Inside a robot's wrist, cables leave a hollow shaft's end and turn out sideways. Between the shaft's bearing and the end cap there is a space, which this part must bridge.

- Datum: z = 0 is the outer face of the shim pack behind the bearing's outer ring. The shims measure 85 x 95 mm.
- The cap's spigot presses at z = 76. The part passes that force to the shims, taken as 5 kN.
- The housing's bore is 95 mm.
- The shaft is 60 mm across and ends at z = 8. A 60 x 85 x 8 mm seal must run on it, to keep the bearing's grease from the cables.
- An 18 mm cable bundle leaves through the housing's wall, centred on z = 52. It rocks with the wrist and must not chafe.
- 500 a year.

The part is a spacer, a seal holder and a cable passage at once, so I make it a tube 76 mm long. It is turned from C45 tube to 94.9 mm outside, which slides into the 95 mm bore and still covers the shims.

The first 10 mm are bored to 85 mm for the seal. Behind that the bore is 82.55 mm, and the small step stops the seal 2 mm inside the end face. The seal's lip then runs on the last part of the shaft.

A 44 mm window is milled through one wall only. It is centred on z = 44, a little nearer the shaft's end than the outlet, because the cables approach from there. It spans z = 22 to 66, so the 18 mm bundle has 5 mm or more to either edge. That gap alone doesn't rule out chafing, since a bundle that rocks can still swing against the steel, and a plain cut would leave corners as sharp as 62 degrees at the window's sides. Its edges are therefore rounded to a radius of 1.5 mm all round, inside and outside.

Even at the window about 1,400 mm2 of wall remains. The 5 kN clamp force averages under 4 MPa there.

The model, in FreeCAD:

```python
"""Wrist sleeve."""

import FreeCAD as App
import Part
from FreeCAD import Vector

SLIP = 0.05
SHIM = 1
ARM_Y = -50
ARM_BEARING_OUTER, ARM_BEARING_WIDTH = 95, 27
SHAFT_SEAL_OUTER, SHAFT_SEAL_WIDTH = 85, 8
SEAL_LIP = 2
ARM_SPIGOT = 9
WRIST_FACES = (105, 181)
WRIST_SHOULDER = 68
OUTLET_Y = 98
SLEEVE_WINDOW = 44
SLEEVE_BORE = 82.55
WINDOW_EDGE = 1.5
SLEEVE_AT = WRIST_SHOULDER + ARM_BEARING_WIDTH + SHIM
SLEEVE_L, WINDOW_Z = WRIST_FACES[1] - ARM_SPIGOT - SLEEVE_AT, OUTLET_Y - ARM_Y - SLEEVE_AT - 8


def half(*corners):
    """The half section of a turned piece through (diameter, z) or (diameter, z, chamfer)."""
    spots, points = [Vector(c[0] / 2, 0, c[1]) for c in corners], []
    sizes = [c[2] if len(c) > 2 else 0 for c in corners]
    for k, (spot, size) in enumerate(zip(spots, sizes)):
        near = (spots[k - 1], spots[(k + 1) % len(spots)])
        points += [spot + (other - spot).normalize() * size for other in near] if size > 0 else [spot]
    return Part.Face(Part.makePolygon(points + [points[0]]))


def make_wrist_sleeve():
    """Between the right cap and its bearing, whose seal it holds; the cables leave by the window."""
    outer, floor = ARM_BEARING_OUTER - 2 * SLIP, SHAFT_SEAL_WIDTH + SEAL_LIP
    # The section starts opposite the window, so that the seam stays clear of the rounded edges
    section = half((SHAFT_SEAL_OUTER, 0, 0.5), (outer, 0, 0.5), (outer, SLEEVE_L, 0.5), (SLEEVE_BORE, SLEEVE_L), (SLEEVE_BORE, floor), (SHAFT_SEAL_OUTER, floor))
    section = section.rotated(Vector(0, 0, 0), Vector(0, 0, 1), 180)
    sleeve = section.revolve(Vector(0, 0, 0), Vector(0, 0, 1), 360)
    sleeve = sleeve.cut(Part.makeCylinder(SLEEVE_WINDOW / 2, outer, Vector(0, 0, WINDOW_Z), Vector(1, 0, 0)))
    # the window's edges, which the rocking cables can touch
    edges = [e for e in sleeve.Edges if e.CenterOfMass.x > SLEEVE_WINDOW / 2 and e.Length > SLEEVE_WINDOW]
    return sleeve.makeFillet(WINDOW_EDGE, edges)


result = make_wrist_sleeve()
Part.show(result)
```
